- Lifts one corner of a small drone, turning clockwise as seen from above.
- Thrust 5.5 N at 18,000 rpm, for 0.07 N m at most; top speed 22,000 rpm.
- Datum: the motor's flat seat, 12 mm across.
- Shaft: 5 mm, 15 mm long, threaded M5 from 5 mm above the seat; an M5 lock nut 6.2 mm high clamps the propeller.
- Duct: 129 mm bore, up to 10 mm above the seat.
- Fixed struts cross the duct 4 mm below the seat. The motor is 28 mm across, its shoulder 3 mm below the seat.
- Outdoors, dry; the odd knock with grit or grass.
- 10,000 a year.

Speed sets the strength. A blade weighs about 2.3 g with its centre at 39 mm, so at 22,000 rpm it pulls 0.0023 × 0.039 × 2,304² ≈ 480 N. At 13 mm radius the root is 12 mm wide and up to 2.6 mm thick, about 24 mm², which gives 20 MPa. Glass-filled nylon bears that and can be moulded. The root starts inside the hub. Sharp corners where its upper and lower faces leave the hub's side could treble the stress there, so they are rounded to 0.5 mm. The rounding runs out toward the blade's edges and stays clear of the hub's end faces. Thrust bends the root as well: half of 5.5 N, about 40 mm out from the hub, makes 110 N mm, which on a section modulus of about 11 mm³ adds 10 MPa. With this radius the step to the hub still about doubles the stress, to 2 × (20 + 10) = 60 MPa; moist glass-filled nylon breaks at about 100 MPa.

Two wide blades of 127 mm leave a 1 mm tip gap. At 5.5 N the air passes the duct at about 19 m/s; a pitch of 80 mm advances 24 m/s at 18,000 rpm. Inside 25 mm radius the slope is held at 0.5, and the lowest blade edge stays more than 1.5 mm above the struts.

The hub is 7 mm high, so the nut meets thread and still ends below the shaft's tip. The bore is reamed to 5.02 mm for true running and chamfered at both ends.

CAD program (CadQuery, mm):

```python
"""Clockwise propeller."""

import math
import cadquery as cq

PROP_D = 127
PROP_PITCH = 80
HUB_D = 13
HUB_H = 7
HUB_BORE = 5.02
BLADE = [(2, 11, 4.2), (13, 12, 2.6), (22, 19, 1.9), (34, 27, 1.6), (48, 31, 1.4), (64, 31, 1.2)]  # radius, width, thickness; the root starts inside the hub and leaves it in rounded corners
BLADE_Z, BLADE_EDGE, HUB_CHAMFER, ROOT_R = 3.8, 0.8, 0.5, 0.5  # the last rounds the corners between blade and hub


def post(d, z0, z1):
    """A round post, d across, from z0 up to z1."""
    return cq.Workplane("XY", origin=(0, 0, z0)).circle(d / 2).extrude(z1 - z0)


def turned(outline):
    """A solid of revolution about z from (radius, z) corners."""
    return cq.Workplane("XZ").polyline(outline).close().revolve(360, (0, 0, 0), (0, 1, 0))


def blade_line(radius, width):
    """Leading edge, crest and trailing edge of a blade's middle line, as (across, up)."""
    rise = min(PROP_PITCH / (2 * math.pi * radius), 0.5)
    return [(y, BLADE_Z + y * rise + camber) for y, camber in ((width * 0.45, 0), (0, width * 0.04), (-width * 0.55, 0))]


def hub_bore():
    """Reamed for the 5 mm pilot of the motor's shaft. The upper chamfer keeps the gate's scar below the nut's face"""
    r, c = HUB_BORE / 2, HUB_CHAMFER
    return turned([(0, 0), (r + c, 0), (r, c), (r, HUB_H - c), (r + c, HUB_H), (0, HUB_H)])


def root_rounding(face):
    """Fills the corner between the hub's side and a blade's upper or lower face; it is sunk slightly into both, so that they join."""
    side, wires = math.copysign(1, face.normalAt().z), []
    u0, u1, v0, v1 = face._uvBounds()
    for k in range(13):
        u, near, far = 0.5 - 0.47 * math.cos(math.pi * k / 12), 0, 0.5
        r = ROOT_R * (1 - (2 * u - 1) ** 8)  # runs out toward the blade's edges
        for _ in range(40):  # out along the blade to the hub's side
            half = (near + far) / 2
            up, p = face.normalAt(u0 + u * (u1 - u0), v0 + half * (v1 - v0))
            z = p.z + side * r - BLADE_Z
            hub = HUB_D / 2 - 0.1 * max(z / (HUB_H - BLADE_Z), -z / BLADE_Z)
            near, far = (half, far) if math.hypot(p.x, p.y) < hub else (near, half)
        out = cq.Vector(p.x, p.y, 0).normalized()
        lean = (out + up) * (1 / (1 + out.dot(up)))
        middle = p + lean * (0.95 * r)
        start, end = middle - out * r, middle - up * r
        corner = p - lean * r
        wires.append(cq.Wire.assembleEdges([
            cq.Edge.makeThreePointArc(start, middle - lean.normalized() * r, end),
            cq.Edge.makeLine(end, corner),
            cq.Edge.makeLine(corner, start),
        ]))
    return cq.Solid.makeLoft(wires).intersect(post(2 * HUB_D, 0, HUB_H).val())


hand = -1

sections = []
for radius, width, thick in BLADE:
    lead, crest, trail = blade_line(radius, width)
    spot = lambda p, up: (hand * p[0], p[1] + up / 2)
    sections.append(
        cq.Workplane("YZ", origin=(radius, 0, 0))
        .moveTo(*spot(lead, BLADE_EDGE))
        .threePointArc(spot(crest, thick), spot(trail, BLADE_EDGE))
        .lineTo(*spot(trail, -BLADE_EDGE))
        .threePointArc(spot(crest, -thick), spot(lead, -BLADE_EDGE))
        .close()
        .val()
    )
blade = cq.Workplane(obj=cq.Solid.makeLoft(sections)).intersect(post(PROP_D, -10, 20))
roundings = cq.Workplane("XY").newObject(
    [root_rounding(face) for face in blade.faces().vals() if abs(face.normalAt().z) > 0.5]
)

result = (
    turned([(0, 0), (HUB_D / 2 - 0.1, 0), (HUB_D / 2, BLADE_Z), (HUB_D / 2 - 0.1, HUB_H), (0, HUB_H)])
    .union(blade)
    .union(blade.rotate((0, 0, 0), (0, 0, 1), 180))
    .union(roundings)
    .union(roundings.rotate((0, 0, 0), (0, 0, 1), 180))
    .cut(hub_bore())
)
```
